- Job: one of six pillars that hang a drone's battery floor under its lower deck.
- The facing surfaces of deck and floor are 91 mm apart. Both sheets are 3 mm thick with 3.4 mm holes, in line, and are fixed with M3 x 8 screws from outside.
- In flight each pillar is pulled with about 50 N.
- In a sideways landing the floor pushes across with 160 N, shared by all six, while both ends are held square.
- The floor should shift by less than 0.5 mm under that push.
- Used outdoors in damp air.
- 900 a year.

The pull is small; the sideways push sets the diameter. I turn the post from 6.35 mm 6061 bar, 91 mm long. Six posts held at both ends give 12EI/L³ x 6 = 530 N/mm, so 160 N shifts the floor 0.3 mm. Posts of 5 mm would let it move about 0.8 mm.

Each post takes 27 N at half its length, 45.5 mm, which is 1.2 N m. At the tapped ends that makes about 51 MPa, well within 6061.

Both ends have M3 threads, 9 mm deep. An M3 x 8 screw reaches 5 mm in after passing the sheet, so it can't bottom. The wall round the thread is 1.7 mm. A 0.2 mm chamfer takes off the sharp edges, and the end faces stay square because they set the floor parallel to the deck.

The model, in FreeCAD:

```python
"""Bay post."""

import FreeCAD as App
import Part
from FreeCAD import Vector

BAY_H = 91
BAY_POST_D = 6.35
POST_THREAD = 9
diameter = BAY_POST_D
length = BAY_H

post = Part.makeCylinder(diameter / 2, length)
post = post.makeChamfer(0.2, [e for e in post.Edges if isinstance(e.Curve, Part.Circle)])
post = post.cut(Part.makeCylinder(1.5, POST_THREAD))
post = post.cut(Part.makeCylinder(1.5, POST_THREAD, Vector(0, 0, length - POST_THREAD)))

result = post
Part.show(result)
```
